This hollow shaft links motor, gear input and brake in a robot's wrist joint. It turns at up to 3,000 rpm with 0.8 Nm peak. Positions are from its gear end.

- 0 to 7.7 mm: gear's wave generator, 16 mm bore, pressed on.
- 7.7 to 12.7: ball bearing 17 × 26 × 5.
- 16.2 to 34.2: magnet ring, 26 mm bore, bonded; it runs inside a 35 mm stator bore.
- 37.2 to 44.2: ball bearing 25 × 37 × 7.
- From 47.7: the brake wheel's tolerance ring, 23 mm bore, 2 mm wide.
- 50.0 to 52.9: encoder ring, 23 mm bore, pressed on, with a lip against the shaft's end.
- Inside the rear end, flush with 52.9: ball bearing 12 × 21 × 5.
- A 12 mm tube, turning slowly, runs through the whole shaft.

The gear needs its wave generator to run true. 1,500 a year.

Seven pieces share this shaft, and their order decides its shape. The diameters step up from both ends to a 29 mm collar. Magnet ring, front bearing and wave generator slide on from the gear's side; everything else comes from the rear.

I turn it from C45 and grind the seats. Steel keeps the press fits when the motor warms the bearings, and it stays stiff in thin walls. The seats are 17.01 and 25.01 mm for the bearings, 16.02 mm for the wave generator and 23.02 mm for the rings at the rear. The magnet seat is 25.95 mm, which leaves room for adhesive.

A 13 mm bore clears the 12 mm tube by 0.5 mm all round. At the gear end the wall is 1.5 mm; 0.8 Nm gives 800/457 = 1.8 MPa of shear there. The thinnest wall, 1.0 mm, lies between the rear pocket for the 21 mm bearing and the rings outside. It has to be ground gently, and the pressed bearing then supports it.

The model, in FreeCAD:

```python
"""Small rotor shaft. Its gear end, the brief's zero, lies at z = 37.4; its rear end lies toward +z."""

import FreeCAD as App
import Part
from FreeCAD import Vector

RACE = 0.01  # interference of a bearing's pressed ring
RING_PRESS = 0.02  # interference of the motor encoder's steel ring, which is pressed on with retaining compound
BOND = 0.05  # play of a bonded seat
SHIELD = 8


class SMALL:
    """A joint module's sizes, and its stations along the axis: z = 0 is the housing's mouth, the cap lies toward +z."""
    bearing_z, bearing_width = 4, 12
    spline_width, cup_depth = 6.5, 21.4
    stack, overhang, rotor_bore = 14, 4, 26
    front, rear, inner = (17, 26, 5), (25, 37, 7), (12, 21, 5)
    rotor_shaft_bore, press = 13, 0.02
    wheel, ring_wall, solenoid = 2, 0.5, (14, 10, 7)
    post = 10

    bearing_end = bearing_z + bearing_width
    spline_z = bearing_end + cup_depth
    motor_z = spline_z + spline_width
    front_z = motor_z + 1.2
    wall_z = front_z + front[2] + 0.5
    stack_z = wall_z + 1 + overhang
    shield_z = stack_z + stack + overhang + 1
    deck_z = shield_z + SHIELD
    pin_z = deck_z + solenoid[2] / 2
    wheel_z = pin_z - wheel / 2
    headroom = post - 2.3  # under the tails of the board's pins
    rotor_end = deck_z + headroom
    nose, wheel_bore = front[0] - 1, rear[0] - 1
    tail = wheel_bore - 2 * ring_wall


def turned(*corners):
    """Makes a body of revolution about z. Corners: (diameter, z) or (diameter, z, chamfer)."""
    spots, outline = [Vector(c[0] / 2, 0, c[1]) for c in corners], []
    for k, corner in enumerate(corners):
        if len(corner) > 2:
            for s in (spots[k - 1], spots[(k + 1) % len(spots)]):
                outline.append(spots[k] + (s - spots[k]).normalize() * corner[2])
        else:
            outline.append(spots[k])
    section = Part.Face(Part.makePolygon(outline + [outline[0]]))
    return section.revolve(Vector(0, 0, 0), Vector(0, 0, 1), 360)


def rotor_seats(m):
    """The rotor shaft's ground seats, for wave generator, front bearing, rear bearing, and tolerance ring with encoder ring: diameter, from, to."""
    return ((m.nose + m.press, m.spline_z, m.front_z), (m.front[0] + RACE, m.front_z, m.front_z + m.front[2]),
            (m.rear[0] + RACE, m.shield_z, m.wheel_z), (m.tail + RING_PRESS, m.wheel_z, m.rotor_end))


m = SMALL

(nose, _, _), (front, _, shoulder), (rear, _, _), (tail, _, _) = rotor_seats(m)
seat, collar, pocket = m.rotor_bore - BOND, m.stack_z + m.stack + 2, m.rotor_end - m.inner[2]
shaft = turned(
    (m.rotor_shaft_bore, m.spline_z, 0.3), (nose, m.spline_z, 0.5), (nose, m.front_z), (front, m.front_z, 0.3), (front, shoulder), (m.front[0] + 3, shoulder),
    (m.front[0] + 3, m.stack_z - 2), (seat, m.stack_z - 2, 0.5), (seat, collar), (m.rotor_bore + 3, collar), (m.rotor_bore + 3, collar + 2), (m.rear[0] + 3, collar + 2),
    (m.rear[0] + 3, m.shield_z), (rear, m.shield_z), (rear, m.wheel_z, 0.2), (tail, m.wheel_z), (tail, m.rotor_end, 0.3),
    (m.inner[1] - RACE, m.rotor_end, 0.3), (m.inner[1] - RACE, pocket), (m.inner[1] - 3.5, pocket), (m.inner[1] - 3.5, pocket - 1), (m.rotor_shaft_bore, pocket - 1))

result = shaft
Part.show(result)
```
